Where the driving shaft leaves a vacuum pump, two lip seals (50 × 72 × 7 mm) run on a 50 mm sleeve, with oil at atmospheric pressure between them. Design what carries them; 400 a year.

Datum is the cover's outer wall, on the shaft's axis. Going inward, the cover is bored 98 mm down to 24 mm. An oil room lies open from 24 to 42 mm, then a second wall, bored 90 mm, runs to 57 mm. Beyond that is vacuum. Each bore opens toward the motor with a 30° lead-in, 3 mm long, for O-rings. Oil must reach the seals and leak past neither wall.

The inner seal bears 1 bar toward the vacuum. A 2 mm backing ring and a 72 mm circlip, 2.5 mm thick, stand behind it.

The wall has four M6 threads on 114 mm, 45° from horizontal. A fan turns 17.7 mm outside it. For new seals it must come out toward the motor, even if stuck.

Both seals sit in one piece, so they can be changed on the bench. It is grey iron, cast round a core, turned from both ends and blackened.

The body is 98 mm thick in the outer wall and steps down to 90 mm for the inner one. The inner O-ring thus passes the outer bore untouched. Against each wall a 3 mm O-ring sits in a groove that leaves 2.3 mm, a squeeze of 23%.

Four 14 mm holes, centred 32 mm deep, open into the oil room.

The atmosphere pushes the unit inward, with about 0.1 MPa × π/4 × (90² − 50²) mm² = 440 N. Its 130 mm flange takes that on the wall, so the four M6 screws need not. The flange is 8 mm thick; with 6 mm heads it stays 3.7 mm off the fan. Two more M6 threads take jacking screws, which push the unit out against its O-rings.

The model, in OpenSCAD:

```openscad
// Seal housing. Carries both shaft seals; oil stands between them. z = 0 is the flange's seat.

$fn = 192;
eps = 0.1;

SLIP = 0.04;
// seats to DIN 3760
SEAL_D = 50;
SEAL_OD = 72;
SEAL_W = 7;
CIRCLIP_D = 75;
CIRCLIP_GROOVE_W = 2.65;
CIRCLIP_EDGE = 4.5;
BACKING_T = 2;
CARTRIDGE_D = 98;
CARTRIDGE_L = 59;
CARTRIDGE_FLANGE_D = 130;
CARTRIDGE_FLANGE_T = 8;
CARTRIDGE_PCD = 114;
CARTRIDGE_BORE = 64;
NOSE_D = 90;
NOSE_ZS = [-24, -18];   // the seal housing steps down, so that its inner O-ring passes the outer wall untouched
CARTRIDGE_RING_ZS = [-51, -10];
SEAL_SEAT = 11;
CARTRIDGE_GLAND = 2.3;
CARTRIDGE_GROOVE_W = 4;
OIL_HOLE_D = 14;
OIL_HOLE_Z = -32;
CARTRIDGE_GROOVES = [
    [NOSE_D - 2 * CARTRIDGE_GLAND, CARTRIDGE_RING_ZS[0]],
    [CARTRIDGE_D - 2 * CARTRIDGE_GLAND, CARTRIDGE_RING_ZS[1]]
];   // root diameter and station
BACKING_Z = CIRCLIP_EDGE + CIRCLIP_GROOVE_W - CARTRIDGE_L;
INNER_SEAT_Z = BACKING_Z + BACKING_T + SEAL_W;
CLEAR = 6.6;   // M6

outer = CARTRIDGE_D / 2 - SLIP;
nose = NOSE_D / 2 - SLIP;
seat = SEAL_OD / 2;
bore = CARTRIDGE_BORE / 2;
top = CARTRIDGE_FLANGE_T;

module circle_of(d, n = 4, start = 45) {
    for (k = [0 : n - 1])
        rotate([0, 0, start + k * 360 / n])
            translate([d / 2, 0, 0])
                children();
}

// Half the section of the housing, as (radius, z).
module section() {
    difference() {
        polygon([
            [seat + 0.5, -CARTRIDGE_L],
            [nose - 1, -CARTRIDGE_L],
            [nose, 2 - CARTRIDGE_L],
            [nose, NOSE_ZS[0]],
            [outer, NOSE_ZS[1]],
            [outer, 0],
            [CARTRIDGE_FLANGE_D / 2, 0],
            [CARTRIDGE_FLANGE_D / 2, top],
            [seat + 0.5, top],
            [seat, top - 1.5],
            [seat, top - SEAL_SEAT],
            [bore, top - SEAL_SEAT],
            [bore, INNER_SEAT_Z],
            [seat, INNER_SEAT_Z],
            [seat, 1.5 - CARTRIDGE_L]
        ]);

        // circlip groove
        translate([SEAL_D / 2, BACKING_Z - CIRCLIP_GROOVE_W])
            square([(CIRCLIP_D - SEAL_D) / 2, CIRCLIP_GROOVE_W]);

        // O-ring grooves
        for (g = CARTRIDGE_GROOVES)
            translate([g[0] / 2, g[1] - CARTRIDGE_GROOVE_W / 2])
                square([(CARTRIDGE_D - g[0]) / 2 + eps, CARTRIDGE_GROOVE_W]);
    }
}

module through_hole(d) {
    translate([0, 0, -eps])
        cylinder(d = d, h = CARTRIDGE_FLANGE_T + 2 * eps);
}

difference() {
    rotate_extrude()
        section();

    // oil holes
    for (angle = [0 : 90 : 270])
        rotate([0, 0, angle])
            translate([NOSE_D / 2 - CARTRIDGE_D / 4, 0, OIL_HOLE_Z])
                rotate([0, 90, 0])
                    cylinder(d = OIL_HOLE_D, h = CARTRIDGE_D / 4 + eps);

    circle_of(CARTRIDGE_PCD)
        through_hole(CLEAR);

    // M6: two of its screws push it out when the seals are changed
    circle_of(CARTRIDGE_PCD, 2, 0)
        through_hole(6);
}
```
